- Rear half of a toy robot's left forearm, which links shoulder and fist.
- Datum: the shoulder's centre; x outward, y to the rear, z up.
- Above: a round stub, 16.6 mm across, upright at x = 5.5 and ending at z = −37. It has a 7.85 mm hole in its rear wall at z = −31.
- Front half: meets this one at y = 0. Its 4.6 mm boss ends there at x = 5.5, z = −31, with a pilot for a 2.2 mm screw.
- Below: the fist's oval wrist, 10.4 mm wide and 12.8 mm deep, at x = 4.5. Two collars stand out 1.3 mm from it, and their facing sides lie at z = −41.2 and −42.95.
- Worst load: 69 N down on the fist, shared by both halves.
- Nothing may be left for a child to unscrew by hand.
- 60,000 a year.

Both ends are trapped, not glued: closing the two halves locks stub and fist in one move. The part is a turquoise ABS shell, 1.6 mm thick, drawn straight back from its mould.

At the top a 16.8 mm opening fits round the stub. A tube, 7.4 mm across, runs through the stub's rear hole and takes the pull. It centres the front half's boss in a socket 1 mm deep, and sinks the screw's head in a 4.8 mm well.

Near the bottom a ledge, 1.25 mm thick, lies between the wrist's collars with 0.25 mm of room above and below. This is the weak spot. As a plain cantilever it carries 35 N × 4.3 mm on an 18 mm edge, about 32 MPa. The inner side is shorter and stiffer and will take more than its share, so a pull test has to settle it.

The hem slopes down outward, from z = −44 to about −64, as a cuff over the fist.

The model, in build123d:

```python
"""Left forearm rear."""

import math
from bisect import bisect
from functools import cache
from itertools import accumulate
from build123d import *

WALL = 1.8
THIN = 1.6
DRAFT = 1
FINE_DRAFT = 0.6
PILOT, CLEAR, BOSS, WELL, WELL_TUBE = 1.76, 2.4, 4.6, 4.8, 7.4
FOREARM = ((-68, 10.5, -10.5, 10.5, 2.4, 2.4, 9.5), (-58, 12.5, -12.5, 12.5, 2.5, 2.5, 9), (-45, 13, -13, 13, 2.5, 2.5, 8.5),
           (-32, 12.5, -12.5, 12.5, 2.4, 2.4, 7.5), (-22, 11, -11, 11, 2.2, 2.2, 6))
STUB_X = 5.5
STUB_R = 8.3
ARM_SCREW_Z = -31
FOREARM_TOP, CUFF = -23, ((-12, -44), (2, -44), (9, -50), (15, -58), (19, -64), (26, -65))
FIST_X, WRIST, WRIST_Z = 4.5, (5.2, -6.4, 6.4, 2, 2), -41.2
PANEL_LINE = (16.5, -26, -42, 20)  # on the forearm's front: x, from, to, and where its foot ends
CUT, COMMON = Mode.SUBTRACT, Mode.INTERSECT


def spot(axis, at, level):
    """The point at that level on the axis; at gives the other two coordinates, in the order x, y, z."""
    at = list(at)
    at.insert("xyz".index(axis), level)
    return Vector(*at)


def lean(start, end, draft):
    return abs(end - start) * math.tan(math.radians(draft))


def post(axis, at, start, end, d, draft=0):
    base = Plane(spot(axis, at, start), z_dir=spot(axis, (0, 0), end - start))
    if not draft:
        return Solid.make_cylinder(d / 2, abs(end - start), base)
    return Solid.make_cone(d / 2, d / 2 - lean(start, end, draft), abs(end - start), base)


def grown(points, by):
    """A polygon with its sides moved outward."""
    turn = math.copysign(1, sum(a[0] * b[1] - a[1] * b[0] for a, b in zip(points, [*points[1:], points[0]])))
    corners = []
    for k, p in enumerate(points):
        a, b = [Vector(v[1] - u[1], u[0] - v[0]).normalized() * turn for u, v in ((points[k - 1], p), (p, points[(k + 1) % len(points)]))]
        shift = (a + b) * (by / (1 + a.dot(b)))
        corners.append((p[0] + shift.X, p[1] + shift.Y))
    return corners


def prism(axis, points, start, end, draft=0, r=0, grow=0, at=(0, 0)):
    """A polygon, with corners of radius r."""
    ends = (start, grow), (end, grow - lean(start, end, draft))
    near, far = [[spot(axis, (u + at[0], v + at[1]), level) for u, v in grown(points, by)] for level, by in ends]
    walls = [(near[k - 1], near[k], far[k], far[k - 1]) for k in range(len(points))]
    solid = Solid(Shell([Face(Wire.make_polygon(corners)) for corners in (near, far, *walls)]))
    return solid.fillet(r, solid.edges().group_by(Axis((0, 0, 0), spot(axis, (0, 0), 1)))[1]) if r else solid


def pad(axis, us, vs, start, end, draft=0, r=0):
    return prism(axis, [(us[0], vs[0]), (us[1], vs[0]), (us[1], vs[1]), (us[0], vs[1])], start, end, draft, r)


def about(middle, half):
    return middle - half, middle + half


def over(line, top):
    """The polygon between a line of points and the height top."""
    return [*line, (line[-1][0], top), (line[0][0], top)]


def oval(axis, at, level, half, low, high, n_low, n_high, begin=51.5):
    """A closed outline; fullness 2 is an ellipse and 3 nearly a rounded box."""
    points = []
    for k in range(24):
        c, s = math.cos(turn := math.radians(15 * k + begin)), math.sin(turn)
        n = n_high if s > 0 else n_low
        r = (abs(c) ** n + abs(s) ** n) ** (-1 / n)
        points.append(spot(axis, (at[0] + half * r * c, at[1] + (high if s > 0 else -low) * r * s), level))
    return Wire([Edge.make_spline(points, periodic=True, parameters=list(range(25)))])


def plug(axis, at, start, end, outline, grow=0, draft=0):
    half, low, high, *full = outline
    wires = [oval(axis, at, level, half + by, low - by, high + by, *full, begin=156.5) for level, by in ((start, grow), (end, grow - lean(start, end, draft)))]
    return Solid.make_loft(wires, ruled=True)


def row_at(rows, z):
    """The sizes at height z and their slopes, on curves through the rows that never overshoot them."""
    rates = [[(v - u) / (b[0] - a[0]) for u, v in zip(a, b)] for a, b in zip(rows, rows[1:])]
    slopes = [rates[0], *([2 * p * q / (p + q) if p * q > 0 else 0 for p, q in zip(a, b)] for a, b in zip(rates, rates[1:])), rates[-1]]
    k = max(i for i in range(len(rows) - 1) if i == 0 or rows[i][0] <= z)
    h = rows[k + 1][0] - rows[k][0]
    t = (z - rows[k][0]) / h
    ends = list(zip(rows[k], rows[k + 1], slopes[k], slopes[k + 1]))
    sizes = [(1 + 2 * t) * (1 - t) ** 2 * a + t * (1 - t) ** 2 * h * p + t * t * (3 - 2 * t) * b + t * t * (t - 1) * h * q for a, b, p, q in ends]
    return sizes, [p + (q - p) * t for a, b, p, q in ends]


@cache
def skin(rows, depth=0, widest=0):
    """The smooth solid through the rows, or what lies that deep under its surface."""
    heights = [rows[0][0] + (rows[-1][0] - rows[0][0]) * k / 400 for k in range(401)]
    line = [row_at(rows, z)[0][:2] for z in heights]
    run = [0, *accumulate(map(math.dist, line, line[1:]))]
    count, sections = 2 * len(rows) + 4, []
    for k in range(count + 1):
        z = heights[min(bisect(run, run[-1] * k / count - 1e-6), 400)]  # at even steps along the outline
        (_, half, front, rear, n_front, n_rear, x), slope = row_at(rows, z)
        inset = [depth * math.hypot(1, s) for s in slope[1:4]]
        sections.append(oval("z", (x, widest), z, half - inset[0], front + inset[1] - widest, rear - inset[2] - widest, n_front, n_rear))
    return Solid.make_loft(sections)


def joined(*shapes):
    return shapes[0].fuse(*shapes[1:])


def pilot(axis, at, start, end):
    """For a thread-forming screw."""
    return post(axis, at, start, end, PILOT, FINE_DRAFT)


def screw_well(axis, at, joint, outside, socket=1):
    """The tube that takes a screw's head down to the joint, with a socket that centres the other half's boss, and the room in it."""
    way = math.copysign(1, outside - joint)
    tube = post(axis, at, joint - way * socket, outside, WELL_TUBE, -FINE_DRAFT)
    room = joined(post(axis, at, joint + way * WALL, outside, WELL, -FINE_DRAFT), post(axis, at, joint - way, joint + way * 3, CLEAR))
    return tube, room + post(axis, at, joint, joint - way * socket, BOSS + 0.15, -3) if socket else room


def forearm_openings():
    return [post("z", (STUB_X, 0), FOREARM_TOP + 1, FOREARM_TOP - 4, 2 * (STUB_R + 0.1)), plug("z", (FIST_X, 0), WRIST_Z + 1, WRIST_Z - 4, WRIST, 0.1)]


def forearm_half(way):
    at = (STUB_X, ARM_SCREW_Z)
    with BuildPart() as half:
        add(skin(FOREARM))
        add(prism("y", over(CUFF, FOREARM_TOP), 0, way * 20, DRAFT), mode=COMMON)
        add(skin(FOREARM, THIN) & pad("y", about(0, 30), (-66.5, FOREARM_TOP - THIN), -way, way * 20, DRAFT), mode=CUT)
        add(pad("y", about(0, 30), (WRIST_Z - 1.5, WRIST_Z - 0.25), 0, way * 20, -FINE_DRAFT) & skin(FOREARM, THIN / 2))  # carries the fist
        add(forearm_openings(), mode=CUT)
        if way < 0:
            x, top, low, end = PANEL_LINE
            add(joined(pad("y", about(x, 0.3), (low, top), -1, -20), pad("y", (x - 0.3, end), about(low, 0.3), -1, -20)) - skin(FOREARM, 0.3), mode=CUT)
            add(post("y", at, 0, -20, BOSS, -FINE_DRAFT) & skin(FOREARM, THIN / 2))
            add(pilot("y", at, 0, -10.5), mode=CUT)
        else:
            tube, room = screw_well("y", at, 0, 20)
            add(tube & skin(FOREARM, THIN / 2))
            add(room, mode=CUT)
    return half.part


@cache
def make_left_forearm_rear():
    return forearm_half(1)


result = make_left_forearm_rear()
```
